This fork carries a drone's camera pod; a roll motor behind turns it. Datum: middle of the pitch axis; the roll axis runs aft through it.

- Pod: 0.48 kg, 94 mm wide, sweeps 64.4 mm radius; round bosses, 40 mm across, end 53 mm each side. Gaps of 0.5 mm.
- Pitch bearing carriers, both sides: 28.5 mm register, three M1.6 screws at radius 16.3. Circuit board behind +x; 2 mm stop pin, radius 17.8, at -x.
- Roll shaft: 15 mm pilot, 27 mm flange in front, four M2 screws on a 21 mm circle.
- Roll motor ring: 36 mm across, 6 mm long.
- Arm behind: face at 80.2 mm, 42 mm across; its 1.5 mm stop pin at radius 19.1 must stop roll at ±52 degrees.
- One cable along each side, up to 1.8 mm thick, with plugs 6.2 x 1.8; hidden, reachable.
- 5 g landings; stiffness matters most. 800 a year.

Stiffness at low mass, with bearing seats in line, points to one piece milled from 7075.

The hubs start 53.5 mm from the middle, 0.5 mm off the pod's bosses, and end at 67.25 mm. Behind them the sides bend in by 18 degrees outside and 11 inside to a bridge whose front is at 67 mm, so the pod clears it by 2.6 mm, and the 1 mm cover screwed to its front by 1.6 mm. The sides are 19.5 mm high.

The rear hub holds the motor ring in a cup, with an arc 1.5 mm deep for the stop pin.

Cables lie in pockets 15 mm high, milled from outside and closed by thin covers. The bridge pockets leave a front wall of only 1.5 mm, slotted near the hub, and are the weakest place. Half the pod at 5 g is 11.8 N; at 72 mm it twists that open channel with 850 N mm, about 20 MPa. That is harmless for strength, but the pockets do cost stiffness.

CAD program (CadQuery, mm):

```python
"""Yoke."""

import math
import cadquery as cq

PITCH_Y = -12  # ROLL_Y - PITCH_Y = 72.5 is the roll cup's floor, behind the pitch axis
ROLL_Y = 60.5
PITCH_X = 45.8
ROLL_STOPS = (-52, 52)
SMALL = dict(rim_h=0.8, pin=2, pin_r=17.8)
STOUT = dict(rotor=36, pilot=15, bolts=21, screws=(45, 135, 225, 315), pin=1.5, pin_r=19.1)
FLOOR_T = 2
ROTOR_AT = 1.2
SEAM_AT = 7.2
SEAM = 0.5
BEARING_TOP = 11
SEAT_BORE = 28.5
ROOM_D = 37
CARRIER_SCREW_R, CARRIER_ANGLES = 16.3, (60, 180, 300)
POST_D = 3.6
POST_ANGLES = (90, 270)
STOP_PLAY, STOP_DEPTH = 0.15, 1.5
WAY_W = 8
BOSS_R, BOSS_ANGLES, BOSS_D = 16, (114, 246), 3.4  # cover screws round a hub
GLUE = 0.05
CUTTER_R = 1.6
RETAIN = 0.02
EDGE = 0.4  # chamfer on the yoke's edges
NECK_R = 3
ROLL_D = 42
COVER_T, COVER_PLAY = 1, 0.15
YOKE_W, YOKE_H, HUB_D, HUB_NECK_R = 134.5, 19.5, 40, 6
YOKE_BEND_Y, YOKE_ANGLE, YOKE_BACK, YOKE_FRONT, YOKE_CORNER_R = 31, 18, 78.5, 67, 6
YOKE_INNER_BEND_Y, YOKE_INNER_ANGLE, YOKE_INNER_R = 36, 11, 7
SIDE_COVER_INSET, SIDE_COVER_L, SIDE_SCREW = 1.1, 44.5, (25.5, 6)
HUB_WAY_END, SIDE_WAY_W, SIDE_WAY_DEPTH, SIDE_WAY, CROSS_WAY_Y = 46, 15, 7, (8, 43.3), (68.7, 72.7)
BRIDGE_POCKET_X, BRIDGE_FLOOR, BRIDGE_SCREW = (23, 45), 68.5, (34, 6.6)
FRONT_ROOM, FRONT_WAY_X, FRONT_WAY_W, FRONT_SCREW_Z = 37.6, 27.5, 6, 16.5
THREAD_PITCH = {1.6: 0.35}
CLEARANCE = {2: 2.3}
HEAD_D = {2: 4.5}  # countersunk heads
DRILL_POINT = 0.3  # length of a 118 degree point, in diameters


def polar(r, angle):
    return r * math.cos(math.radians(angle)), r * math.sin(math.radians(angle))


def tan(angle):
    return math.tan(math.radians(angle))


def prism(sketch, plane, start, end):
    """Extrudes a sketch between two heights over a plane."""
    return cq.Workplane(plane).workplane(offset=start).placeSketch(sketch).extrude(end - start)


def disc(d, plane, start, end):
    return cq.Workplane(plane).workplane(offset=start).circle(d / 2).extrude(end - start)


def tapped(points, plane, height, d=1.6, depth=3.5):
    """Cutters for blind tapped holes, with the deeper drill that goes ahead of the tap."""
    core, deep = d - THREAD_PITCH[d], depth + 2 * THREAD_PITCH[d]
    profile = [(0, 0), (d / 2, 0), (d / 2, -depth), (core / 2, -depth), (core / 2, -deep), (0, -deep - DRILL_POINT * core)]
    cutter = cq.Workplane("XZ").polyline(profile).close().revolve(360, (0, 0, 0), (0, 1, 0)).val()
    return cq.Workplane(plane).workplane(offset=height).pushPoints(points).eachpoint(lambda loc: cutter.moved(loc), True)


def span(x0, x1, y0, y1, r):
    """A rounded rectangle between two pairs of limits."""
    middle = ((x0 + x1) / 2, (y0 + y1) / 2)
    return cq.Sketch().push([middle]).rect(x1 - x0, y1 - y0).reset().vertices().fillet(r)


def round_off(sketch, r):
    """Leaves of a sketch what a cutter of radius r can reach."""
    outline = sketch.reset().clean().faces().val().outerWire()
    return cq.Sketch().face(outline.offset2D(-r)[0].offset2D(r)[0])


def stator_room(way, width, screws):
    """The room for a carrier and its board, between the cover's bosses, with a cable channel out to x = way."""
    room = cq.Sketch().circle(ROOM_D / 2).push([(way / 2, 0)]).rect(way, width)
    for angle in BOSS_ANGLES:
        room.push([polar(BOSS_R + 2, angle)]).slot(4, BOSS_D, angle, mode="s")
    for x, y in screws:
        room.push([(x, y + math.copysign(2, y))]).slot(4, BOSS_D, 90, mode="s")
    return round_off(room, CUTTER_R)


def posted_room(d, post_r, corner):
    """A round room with two screw posts that are tied to its wall."""
    room = cq.Sketch().circle(d / 2)
    for angle in POST_ANGLES:
        room.push([polar(d / 2, angle)]).slot(d - 2 * post_r, POST_D, angle, mode="s")
    return round_off(room, corner)


def keyhole(d, width, length, r):
    """A disc with a tail along x."""
    outline = cq.Sketch().circle(d / 2).push([(length / 2, 0)]).rect(length, width)
    return outline.reset().clean().vertices("<X").fillet(r)


def side_outline(inset, length):
    """A hub and its arm as seen from the side."""
    return keyhole(HUB_D - 2 * inset, YOKE_H - 2 * inset, length, HUB_NECK_R + inset)


def other_side(part):
    return part.rotate((0, 0, 0), (0, 1, 0), 180)


ROLL_IN_YOKE = cq.Plane((0, ROLL_Y - PITCH_Y, 0), xDir=(0, 0, 1), normal=(0, 1, 0))
PITCH = cq.Plane((PITCH_X, 0, 0), xDir=(0, 1, 0), normal=(1, 0, 0))
IDLE = cq.Plane((-PITCH_X, 0, 0), xDir=(0, 1, 0), normal=(-1, 0, 0))
SEAT = BEARING_TOP - SMALL["rim_h"]

YOKE_X, HUB_X = YOKE_W / 2, PITCH_X + SEAM_AT + SEAM
HUB_TOP = YOKE_X - PITCH_X
YOKE_FACE = cq.Plane(
    (YOKE_X, YOKE_BEND_Y, 0), xDir=(*polar(1, 90 + YOKE_ANGLE), 0), normal=(*polar(1, YOKE_ANGLE), 0)
)  # the slanted side; its x runs aft
SIDE_SCREWS = [*[polar(BOSS_R, angle) for angle in BOSS_ANGLES], SIDE_SCREW, (SIDE_SCREW[0], -SIDE_SCREW[1])]
BRIDGE_COVER_SIZE = BRIDGE_POCKET_X[1] - BRIDGE_POCKET_X[0] + 2.4, YOKE_H - 2 * SIDE_COVER_INSET

# the bent bar
outer = (YOKE_X - (YOKE_BACK - YOKE_BEND_Y) * tan(YOKE_ANGLE), YOKE_BACK)
inner = (HUB_X - (YOKE_FRONT - YOKE_INNER_BEND_Y) * tan(YOKE_INNER_ANGLE), YOKE_FRONT)
inner_bend = (HUB_X, YOKE_INNER_BEND_Y)
near = cq.selectors.NearestToPointSelector
yoke = (
    cq.Workplane("XY")
    .workplane(offset=-YOKE_H / 2)
    .polyline([(HUB_X, 0), (YOKE_X, 0), (YOKE_X, YOKE_BEND_Y), outer, (0, YOKE_BACK), (0, YOKE_FRONT), inner, inner_bend])
    .close()
    .extrude(YOKE_H)
    .edges(near((*outer, 0)))
    .fillet(YOKE_CORNER_R)
    .edges(near((*inner, 0)) + near((*inner_bend, 0)))
    .fillet(YOKE_INNER_R)
    .mirror("YZ", union=True)
    .faces("|Z")
    .edges()
    .chamfer(EDGE)
)

# the pitch hubs
pitch_hub = prism(side_outline(0, HUB_D / 2 + 2), PITCH, SEAM_AT + SEAM, HUB_TOP).faces(">X").edges().chamfer(EDGE)
yoke = yoke.union(pitch_hub).union(other_side(pitch_hub))

# the roll hub
hub = (
    cq.Sketch()
    .circle(ROLL_D / 2)
    .rect(ROLL_D + 2 * NECK_R, YOKE_H)
    .reset()
    .clean()
    .vertices("not(<X or >X)")
    .fillet(NECK_R)
)
yoke = yoke.union(prism(hub, "XZ", -YOKE_BACK, -YOKE_FRONT)).union(disc(ROLL_D, ROLL_IN_YOKE, 0, SEAM_AT))

# the rotor's seat, the shaft's pilot bore and the arc that the stop pin runs in
half = math.degrees(math.asin(STOUT["pin"] / 2 / STOUT["pin_r"]))
start, end = ROLL_STOPS[0] - half, ROLL_STOPS[1] + half
middle = (start + end) / 2
stop_inner, stop_outer = STOUT["pin_r"] - 4, STOUT["pin_r"] + STOUT["pin"] / 2 + STOP_PLAY
stop_arc = (
    cq.Workplane(ROLL_IN_YOKE)
    .workplane(offset=SEAM_AT - STOP_DEPTH)
    .moveTo(*polar(stop_inner, start))
    .lineTo(*polar(stop_outer, start))
    .threePointArc(polar(stop_outer, middle), polar(stop_outer, end))
    .lineTo(*polar(stop_inner, end))
    .threePointArc(polar(stop_inner, middle), polar(stop_inner, start))
    .close()
    .extrude(STOP_DEPTH)
    .edges("|Y")
    .fillet(0.8)
)
yoke = (
    yoke.cut(disc(STOUT["pilot"], ROLL_IN_YOKE, -FLOOR_T, SEAM_AT))
    .cut(disc(STOUT["rotor"] - 2, ROLL_IN_YOKE, 0, SEAM_AT))
    .cut(disc(STOUT["rotor"] + GLUE, ROLL_IN_YOKE, ROTOR_AT, SEAM_AT))
    .cut(stop_arc)
    .copyWorkplane(cq.Workplane(ROLL_IN_YOKE))
    .polarArray(STOUT["bolts"] / 2, STOUT["screws"][0], 360, len(STOUT["screws"]))
    .cskHole(CLEARANCE[2], HEAD_D[2], 90, depth=FLOOR_T)
)

# what is cut from each side
inset = SIDE_COVER_INSET - COVER_PLAY
half = YOKE_H / 2 - inset
seat_holes = (
    cq.Workplane(PITCH)
    .workplane(offset=SEAM_AT + SEAM)
    .polarArray(CARRIER_SCREW_R, CARRIER_ANGLES[0], 360, len(CARRIER_ANGLES))
    .circle(1.6 / 2)
    .extrude(SEAT - SEAM_AT - SEAM)
)
cover_x, cover_z = [size / 2 + COVER_PLAY for size in BRIDGE_COVER_SIZE]
bridge_cover = span(BRIDGE_SCREW[0] - cover_x, BRIDGE_SCREW[0] + cover_x, -cover_z, cover_z, 2.1)
pocket = (
    cq.Sketch()
    .push([(sum(BRIDGE_POCKET_X) / 2, 0)])
    .rect(BRIDGE_POCKET_X[1] - BRIDGE_POCKET_X[0], SIDE_WAY_W)
    .push([(BRIDGE_SCREW[0], k * BRIDGE_SCREW[1]) for k in (1, -1)])
    .circle((POST_D + 0.4) / 2, mode="s")
)
side_cuts = [
    prism(side_outline(inset, YOKE_BEND_Y), PITCH, HUB_TOP - COVER_T, HUB_TOP),
    disc(SEAT_BORE, PITCH, SEAM_AT, SEAT),
    prism(stator_room(HUB_WAY_END, SIDE_WAY_W, SIDE_SCREWS[2:]), PITCH, SEAT, HUB_TOP),
    seat_holes,
    tapped(SIDE_SCREWS, PITCH, HUB_TOP - COVER_T),
    prism(span(-4, SIDE_COVER_L + COVER_PLAY, -half, half, CUTTER_R), YOKE_FACE, -COVER_T, 0),
    prism(span(*SIDE_WAY, -SIDE_WAY_W / 2, SIDE_WAY_W / 2, 2.6), YOKE_FACE, -SIDE_WAY_DEPTH, 0),
    # through the corner into the bridge
    prism(span(*CROSS_WAY_Y, -WAY_W / 2, WAY_W / 2, CUTTER_R), "YZ", BRIDGE_POCKET_X[1] - 3, BRIDGE_POCKET_X[1] - 3 + YOKE_X),
    # the bridge's covers and pockets
    prism(bridge_cover, "XZ", -YOKE_BACK, -YOKE_BACK + COVER_T),
    prism(round_off(pocket, 2.1), "XZ", -YOKE_BACK, -BRIDGE_FLOOR),
    tapped([(k * BRIDGE_SCREW[1], BRIDGE_SCREW[0]) for k in (1, -1)], "ZX", YOKE_BACK - COVER_T),
]
for tool in side_cuts:
    yoke = yoke.cut(tool).cut(other_side(tool))

# for the roll shaft's flange and the harness
front_end = ROLL_Y - PITCH_Y - FLOOR_T
front_way = span(-FRONT_WAY_X, FRONT_WAY_X, -FRONT_WAY_W / 2, FRONT_WAY_W / 2, 2.6)
yoke = (
    yoke.cut(prism(posted_room(FRONT_ROOM, FRONT_SCREW_Z, 2.1), "XZ", -front_end, -YOKE_FRONT))
    .cut(prism(front_way, "XZ", -front_end, -YOKE_FRONT))
    .cut(tapped([(0, k * FRONT_SCREW_Z) for k in (1, -1)], "XZ", -YOKE_FRONT))
)

stop_hole = (
    cq.Workplane(IDLE)
    .workplane(offset=SEAM_AT + SEAM)
    .pushPoints([(SMALL["pin_r"], 0)])
    .circle((SMALL["pin"] + RETAIN) / 2)
    .extrude(SEAT - SEAM_AT - SEAM)
)
result = yoke.cut(stop_hole)
```
